Keep spray out of a battery cabinet at its hinged lid. The seal is fixed to the lid and closes on a steel rim.

- Rim, in plan: 237.6 x 455.6 mm outside. Its land is 6 mm wide on three sides and 14 mm on the hinge side; the inner corners have a 3 mm radius.
- With the lid locked, 3 mm remain between lid and rim.
- The hinge axis lies above the rim's outer edge on the 14 mm side.
- A small key lock at the opposite side pulls the lid down, so closing must take little force.
- Lid and rim are thin sheet and may be uneven by a few tenths of a millimetre.
- It is opened for service only, in warm, damp air. Quantity: 300 a year.

Low closing force and uneven sheet both ask for something soft and narrow. I use closed-cell foam, which doesn't soak up water, 4 mm thick and 5 mm wide. In the 3 mm gap it is squeezed by 1 mm, a quarter of its thickness, which takes up a few tenths of unevenness.

It is die-cut from sheet as one closed frame, 228.8 x 455.6 mm, so there are no butt joints at the corners to leak. Corner radii are 8 mm outside and 3 mm inside, which keeps the strip's width even round the bend.

On three sides it lies within the 6 mm land with 1 mm to spare. On the hinge side it is set in by 8.8 mm from the rim's edge, away from the hinge axis, where the lid comes down on it more squarely.

The part in OpenSCAD (millimetres):

```openscad
// Lid seal. The rim's outer edges lie at x = 147.21 and, on the hinge side, x = 384.79; z = 0 is the face that meets the rim.

$fn = 96;

THIN = 1.21;
CAB_X0 = 146;
CAB_L = 240;
CAB_W = 458;
CAB_X1 = CAB_X0 + CAB_L;
SEAL_T = 4;
SEAL_W = 5;
SEAL_BACK = 10;
INNER_W = CAB_W - 2 * THIN;

// A rounded rectangle from x0 to x1.
module between(x0, x1, w, r) {
    translate([x0 + r, -w / 2 + r])
        offset(r = r)
            square([x1 - x0 - 2 * r, w - 2 * r]);
}

linear_extrude(height = SEAL_T)
    difference() {
        between(CAB_X0 + THIN, CAB_X1 - SEAL_BACK, INNER_W, 3 + SEAL_W);
        between(CAB_X0 + THIN + SEAL_W, CAB_X1 - SEAL_BACK - SEAL_W, INNER_W - 2 * SEAL_W, 3);
    }
```
